Design the plate holder for a fly arm. The arm is a 35 mm square tube with 2 mm walls, and the holder stands square to it near its end. Measure from the arm's centre line: a collar that stops the plates is welded on at 62 mm, 2.5 mm thick, and beyond it there must be room for a stack at least 180 mm thick.

The plates have a 30.5 mm bore and weigh up to 30 kg together. At rest the holder points outward and 30° upward. The arm is then swung up, and sometimes dropped. Both ends take bought push-in plugs. There are two arms on each station, so 20,000 a year.

The bore of the plates sets the outside: 25 mm leaves 5.5 mm of play, so plates slide on easily over a coated surface. I use round S355 tube with a 2 mm wall, sawn to 290 mm and powder coated after welding.

The tube passes through both walls of the arm and stands out 8.5 mm on the back, so it can be welded at both faces. The arm's 35 mm depth then takes the bending, and not one 2 mm wall. On the plate side it reaches 264 mm from the arm's centre line, which leaves 199 mm beyond the collar.

With 300 N in the middle of that length, 147 mm from the arm's face, the bending is 44 N m, or 57 MPa on 770 mm³. That leaves a sixfold margin to yield for a dropped arm.

The part in CadQuery (millimetres):

```python
"""Arm peg. z = 0 is its back end; the arm's centre line crosses it at z = 26, and the plates go on from the far end."""

import cadquery as cq

STRONG = 2
PEG = 25
ARM_PEG_L = 290

result = (
    cq.Workplane("XY")
    .circle(PEG / 2)
    .circle(PEG / 2 - STRONG)
    .extrude(ARM_PEG_L)
)
```
